Nine mains sockets in one line share a common earth conductor. Their centres are 42.5 mm apart, with 43 mm after the third and the sixth. At each centre there is a 1.6 mm peg and the flat base of an earth contact, 5.5 mm wide, lying at 45 degrees to the line. It must be joined 8 mm each side of the peg. Live pins of 4.8 mm pass on the opposite diagonal, 9.5 mm from each centre, and need 3 mm of air. Leads of 1.5 mm² are soldered on beyond the sockets, two at one end and one at the other. End to end the resistance should stay below 10 milliohm. Yearly need: 50,000.

A straight strip 7 mm wide would pass only 0.8 mm from the pins. The rail therefore zigzags, running along each earth contact's own diagonal. That gives 9.5 - 2.4 - 3.5 = 3.6 mm to the pins and puts metal under both weld spots.

It is brass C260, 0.8 mm thick, which spot-welds to the contacts and takes solder at the ends. The current path is about 480 mm long. At 5.6 mm² that makes about 5 milliohm.

The part stays flat, so one stroke of a compound die pierces and blanks it. The turns are rounded, with 1 mm radius on the inside. Holes of 2.2 mm fit loosely over the 1.6 mm pegs, so nine of them can line up at once. The straight tails have 1.8 mm holes for the leads.

The model, in FreeCAD:

```python
"""Earth rail. It zigzags through the middle of each earth contact, clear of the plugs' pins.

X runs along the line of sockets, from 189.5 mm before the first one's centre.
"""

import math

import FreeCAD as App
import Part
from FreeCAD import Vector

BLANK = 42
SURGE = 84
BLOCK = 128
SOCKETS_X = 2 * BLANK + SURGE
SOCKETS_END = SOCKETS_X + 3 * BLOCK
BLOCK_XS = [SOCKETS_X + (i + 0.5) * BLOCK for i in range(3)]
PITCH = 42.5
WELLS = (-PITCH, 0, PITCH)
SOCKET_XS = [block + well for block in BLOCK_XS for well in WELLS]
PEG_HOLE = 2.2
EARTH_T, EARTH_W, EARTH_JOG = 0.8, 7, 7.5
TAIL_XS, TAIL_END, WIRE_HOLE = (SOCKETS_X - 15, SOCKETS_X - 11, SOCKETS_END + 2), 3, 1.8  # earth leads of board, cord and housing
EARTH_PATH = [(TAIL_XS[0] - TAIL_END, 0), (SOCKETS_X, 0),
              *[(x + s * EARTH_JOG, -s * EARTH_JOG) for x in SOCKET_XS for s in (-1, 1)],
              (SOCKETS_END, 0), (TAIL_XS[-1] + TAIL_END, 0)]


def left_edge(path, radius, distance):
    """Start, bends (start, middle and end of each arc) and end of the line at a distance to the left of a rounded path."""
    points = [Vector(x, y, 0) for x, y in path]
    ways = [(b - a).normalize() for a, b in zip(points, points[1:])]
    sides = [Vector(-way.y, way.x, 0) * distance for way in ways]
    bends = []
    for i, corner in enumerate(points[1:-1]):
        half = ways[i].getAngle(ways[i + 1]) / 2
        setback = radius * math.tan(half)
        inward = (ways[i + 1] - ways[i]).normalize()
        turn = math.copysign(1, ways[i].cross(ways[i + 1]).z)  # 1 to the left, -1 to the right
        edge_radius = radius - turn * distance
        bends.append((corner - ways[i] * setback + sides[i],
                      corner + inward * (radius / math.cos(half) - edge_radius),
                      corner + ways[i + 1] * setback + sides[i + 1]))
    return points[0] + sides[0], bends, points[-1] + sides[-1]


# up one side of the path and back down the other
edges = []
lines = [left_edge(path, EARTH_W / 2 + 1, EARTH_W / 2) for path in (EARTH_PATH, EARTH_PATH[::-1])]
for (start, bends, end), (next_start, _, _) in zip(lines, lines[::-1]):
    here = start
    for bend_start, bend_middle, bend_end in bends:
        edges.append(Part.LineSegment(here, bend_start).toShape())
        edges.append(Part.Arc(bend_start, bend_middle, bend_end).toShape())
        here = bend_end
    edges.append(Part.LineSegment(here, end).toShape())
    edges.append(Part.LineSegment(end, next_start).toShape())

rail = Part.Face(Part.Wire(edges)).extrude(Vector(0, 0, EARTH_T))
holes = [Part.makeCylinder(WIRE_HOLE / 2, EARTH_T + 2, Vector(x, 0, -1)) for x in TAIL_XS]
holes += [Part.makeCylinder(PEG_HOLE / 2, EARTH_T + 2, Vector(x, 0, -1)) for x in SOCKET_XS]
rail = rail.cut(holes)

result = rail
Part.show(result)
```
